- Shuts the right half of the rear opening in a truck's head against hands and dust.
- Datum: centre line and floor. The opening runs from 65 to 393 mm sideways. The roof's underside is 603 high as far as 215 mm out, then falls to 589 at the flank.
- It bears on one plane: the deck's edge (238 to 250 high), a beam (from 560 up) and a post (362 to 392 out).
- M5 threads wait at 90 and 222 out, both 244 and 583 high, and at 377 out, 300 and 540 high.
- A lift link 15 mm thick passes through at 150 out and sweeps from 395 to 525 high. Fingers need 25 mm beside it.
- The lift head stands 28 mm behind and stays in place when a fitter removes the cover. With the lift raised, 16 mm holes in the head, 90 and 222 out and 244 high, let a key through to the lower screws.
- 120 a year.

Only 28 mm separates the cover from the lift head, so it is a flat sheet with no flange: 1.5 mm DC01, laser-cut and powder coated.

The link stays in place too. Its slot is therefore open at the bottom, and the cover is drawn back a little and lifted off over the link. The slot is 65 mm wide, which is the 15 mm link and 25 mm for a finger on each side. It ends 560 mm up, 35 above the link's highest point there.

Left bare, the slot is open 65 mm wide and 322 mm high around the link, enough for dust and for a hand to reach the moving link. A lip of 3 mm rubber, 44.5 mm wide, therefore runs along each side of the slot, glued 12 mm wide to the cover's rear face: the two lips meet in the middle, and the link parts them. They are pieces of their own, 322 mm long, glued on after powder coating, so the program builds the sheet alone. They keep out dust and a stray hand, but yield to one that is pushed in. Of the 28 mm to the lift head they leave 25, and they part down to the slot's open end, so the cover still lifts off over the link.

The lower edge lies level with the deck's underside, 238 mm up. The upper edge follows the roof 1 mm below it, slope included, and the outer edge stops at 391 mm, inside the flank.

Six 5.5 mm holes meet the M5 threads. All bearing faces lie in one plane, so no fold or spacer is needed.

CAD program (CadQuery, mm):

```python
"""Right cover."""

import math

import cadquery as cq

HALF_WIDTH = 395
FACET = 215
ROOF_TOP = 605
ROOF_FALL = 15
SKIN = 1.5
HOUSING_GAP = 1.5
INSIDE = HALF_WIDTH - SKIN - HOUSING_GAP
POST_W = 30
POST_X = INSIDE - POST_W / 2
COVER_SCREW_Z = (300, 540)
BEAM_LOW = 560
BEAM_SCREW_Z = 583
COVER_GAP = 130
DECK_Z = 238
DECK_T = 12
LINK_X = 150
LINK_T = 15
FINGER = 25  # ISO 13854: what the lift leaves free wherever it closes on the drive frame
LINK_SLOT = LINK_T + 2 * FINGER  # shut by two rubber lips, separate pieces glued to the rear face, z = 0
DECK_EDGE_SCREWS = (90, 222)
CLEARANCE = {3: 3.4, 4: 4.5, 5: 5.5, 6: 6.6, 8: 9, 10: 11}

COVER_SCREWS = [(x, z) for z in (DECK_Z + DECK_T / 2, BEAM_SCREW_Z) for x in DECK_EDGE_SCREWS]

# The cover's top edge runs parallel to the roof, 1 mm under its skin
ROOF_ANGLE = math.atan2(ROOF_FALL, HALF_WIDTH + 3 - FACET)
UNDER_ROOF = SKIN + 1
COVER_TOP = ROOF_TOP - UNDER_ROOF
COVER_FACET = FACET - UNDER_ROOF * math.tan(ROOF_ANGLE / 2)
COVER_SIDE = INSIDE - 1
COVER_SIDE_TOP = COVER_TOP - (COVER_SIDE - COVER_FACET) * math.tan(ROOF_ANGLE)


def rear_cover():
    """Lifts off over its link, with the fork frame in place."""
    link_slot = (
        cq.Workplane("XY")
        .center(LINK_X, BEAM_LOW / 2)
        .rect(LINK_SLOT, BEAM_LOW)
        .extrude(SKIN)
        .edges("|Z")
        .fillet(6)
    )
    screw_holes = (
        cq.Workplane("XY")
        .pushPoints(COVER_SCREWS + [(POST_X, z) for z in COVER_SCREW_Z])
        .circle(CLEARANCE[5] / 2)
        .extrude(SKIN)
    )
    return (
        cq.Workplane("XY")
        .polyline([
            (COVER_GAP / 2, DECK_Z),
            (COVER_SIDE, DECK_Z),
            (COVER_SIDE, COVER_SIDE_TOP),
            (COVER_FACET, COVER_TOP),
            (COVER_GAP / 2, COVER_TOP),
        ])
        .close()
        .extrude(SKIN)
        .cut(link_slot)
        .cut(screw_holes)
    )


result = rear_cover()
```
